Two steel pushrods of 0.9 mm wire run from servos in a model aircraft's hull to its tail flaps, and need support on the way. The support sits on a carbon tube boom of 4 mm diameter, whose axis is the datum. Both wires pass it parallel to the boom, 6 mm above the axis and 2.2 mm to either side. They slide by ±5 mm and each pushes with up to 0.6 N. From here it is 145 mm forward to the servo arms and 178 mm aft to the flap horns. It is out in the weather, and every gram at the tail counts. Ten a year are wanted.

Without support each wire is about 320 mm long and buckles at π² × 6,440 N mm² / 320² = 0.6 N, which is just the load. Held here, the longer span is 178 mm and buckles at 2 N.

The guide is a flat piece of 1.5 mm ABS sheet, cut by laser. The wires slide in it easily and it weighs next to nothing. A ring of 8 mm outside diameter, bored 4.1 mm, slips along the boom and is glued. Above it a rounded head, 13 × 8 mm, carries the two wire holes.

The holes are 1.2 mm, which gives 0.3 mm of clearance, so a wire that flexes as its servo arm swings doesn't jam. They cost no precision at the flap, since the guide only holds the wire sideways. Between the holes 3.2 mm of plastic remains, and 3.7 mm between each hole and the boom's.

The part in CadQuery (millimetres):

```python
"""Rod guide."""

import cadquery as cq

GLUE = 0.1  # play of a glued seat
LEFT, RIGHT = -1, 1
BOOM_D = 4
GUIDE_T = 1.5
GUIDE_WEB = 2
GUIDE_W = 13
GUIDE_H = 8
GUIDE_RISE = 6
GUIDE_ROD_Y, GUIDE_HOLE = 2.2, 1.2
SIDES = (LEFT, RIGHT)

guide = (
    cq.Workplane("XY")
    .circle(BOOM_D / 2 + GUIDE_WEB)
    .extrude(GUIDE_T / 2, both=True)
    .union(
        cq.Workplane("XY")
        .center(0, GUIDE_RISE)
        .slot2D(GUIDE_W, GUIDE_H)
        .extrude(GUIDE_T / 2, both=True)
    )
    .faces(">Z")
    .workplane(origin=(0, 0, 0))
    .pushPoints([(0, 0)])
    .hole(BOOM_D + GLUE)
    .pushPoints([(s * GUIDE_ROD_Y, GUIDE_RISE) for s in SIDES])
    .hole(GUIDE_HOLE)
)

result = guide
```
